- Drives a miniature gripper with air at up to 8 bar, 3.4 mm of stroke both ways.
- Datum: its underside, centre, z up, long axis on x.
- Bore: oval 16 × 9. At the upper end of the stroke its floor is at z 4.9, with a 1.5 corner radius; air enters just below the floor and must not be shut off.
- At the lower end the underside lands on a flat ring, 9 outside and 5.1 inside.
- Seal: O-ring 10.5 × 1.5, stretched to the oval.
- Rod: 4.96 diameter with flats 4 apart, its end at z 1.2, the flats turned 30° anticlockwise from the long axis, seen from above; M2.5 × 5 button-head screw from above, head 4.7 × 1.4.
- Two magnets, 3 × 4, for an outside sensor. The piston may be fitted either way round.
- 10,000 a year.

It has to be light and must not disturb the magnets' field, so it is aluminium, milled in two holdings.

The body is 0.1 smaller than the bore all round. Its seal groove lies 1.25 from the bore's wall, which squeezes the 1.5 cord by 17%. Above the upper land a narrower crown rises to 4.6, clear of the floor's corner radius. A round hub, 6 across, goes on to 4.9 and is the upper stop. It holds 0.3 open under the floor, so air can spread over the crown.

The magnets sit at x ±4.6, symmetrically, so the piston works either way round. Their pockets leave 0.6 to the crown's outside, to the screw's seat and below.

The socket underneath is 1.2 deep and 4.2 over its flats. It centres the rod but clocks it only roughly, so the oval must be held in line while the screw is tightened. The screw head is sunk below the hub's top. The screw's hole would let air past the piston, so adhesive must fill the socket round the rod.

The model, in CadQuery:

```python
"""Piston. Oval piston, long way on x; its crown holds the magnets, and its hub is the upper stop and keeps the air inlet below the bore's floor clear"""

import math

import cadquery as cq

LEAD_IN = 0.3
PISTON_STROKE = 3.4  # 0.8 cm3 a double stroke
BORE_L, BORE_W, BORE_DEPTH, BORE_ANGLE = 16, 9, 11, -30  # oval of 127 mm2 on the diagonal, polished to Ra 0.4 and greased
SPIGOT_H = 2
COLLAR_H = 0.7
ROD_BORE = 5
PISTON_PLAY, CROWN_H, HUB_D, HUB_H = 0.2, 1, 6, 0.3
PISTON_H = BORE_DEPTH - SPIGOT_H - COLLAR_H - PISTON_STROKE
CROWN_TOP = PISTON_H - HUB_H
PISTON_T = CROWN_TOP - CROWN_H
GROOVE_W, GROOVE_DEPTH = 2, 1.25  # depth from the bore's wall
SOCKET_FLATS, SOCKET_DEPTH, SOCKET_R = 4.2, 1.2, 0.8  # pilots the rod, and clocks it roughly; the oval is set in line at assembly
PISTON_HOLE = 2.7
PISTON_SEAT_D = 4.9
PISTON_SEAT_DEPTH = 2.4
MAGNET_D, MAGNET_H, MAGNET_PLAY = 3, 4, 0.1
MAGNET_AT = [(side * 4.6, 0) for side in (-1, 1)]  # like poles up: 5.5 mT along the upright sensor, whichever way round the piston goes in


def oval(grow, height):
    """The bore's outline, grown by so much a side, as a solid of the given height."""
    return cq.Workplane("XY").slot2D(BORE_L + 2 * grow, BORE_W + 2 * grow).extrude(height)


def rod_socket():
    """The piston's seat for the rod's flatted end."""
    r, y = ROD_BORE / 2, SOCKET_FLATS / 2
    x = math.sqrt(r**2 - y**2)
    return (
        cq.Workplane("XY")
        .moveTo(-x, -y)
        .lineTo(x, -y)
        .threePointArc((r, 0), (x, y))
        .lineTo(-x, y)
        .threePointArc((-r, 0), (-x, -y))
        .close()
        .extrude(SOCKET_DEPTH)
        .edges("|Z")
        .fillet(SOCKET_R)
        .rotate((0, 0, 0), (0, 0, 1), -BORE_ANGLE)
    )


groove = (
    oval(0, GROOVE_W)
    .cut(oval(-GROOVE_DEPTH, GROOVE_W))
    .translate((0, 0, (PISTON_T - GROOVE_W) / 2))
)
magnets = (
    cq.Workplane("XY", origin=(0, 0, CROWN_TOP))
    .pushPoints(MAGNET_AT)
    .circle((MAGNET_D + MAGNET_PLAY) / 2)
    .extrude(-MAGNET_H)
)

piston = (
    oval(-PISTON_PLAY / 2, PISTON_T)
    .faces("|Z")
    .edges()
    .chamfer(LEAD_IN)
    .union(oval(-GROOVE_DEPTH, CROWN_TOP))
    .union(cq.Workplane("XY").circle(HUB_D / 2).extrude(PISTON_H))
    .cut(groove)
    .cut(rod_socket())
)
piston = (
    piston.faces("<Z")
    .edges(cq.selectors.BoxSelector((-HUB_D / 2, -HUB_D / 2, -1), (HUB_D / 2, HUB_D / 2, 1)))
    .chamfer(LEAD_IN)
)
piston = (
    piston.faces(">Z")
    .workplane(origin=(0, 0, 0))
    .cboreHole(PISTON_HOLE, PISTON_SEAT_D, PISTON_SEAT_DEPTH)
    .cut(magnets)
)

result = piston
```
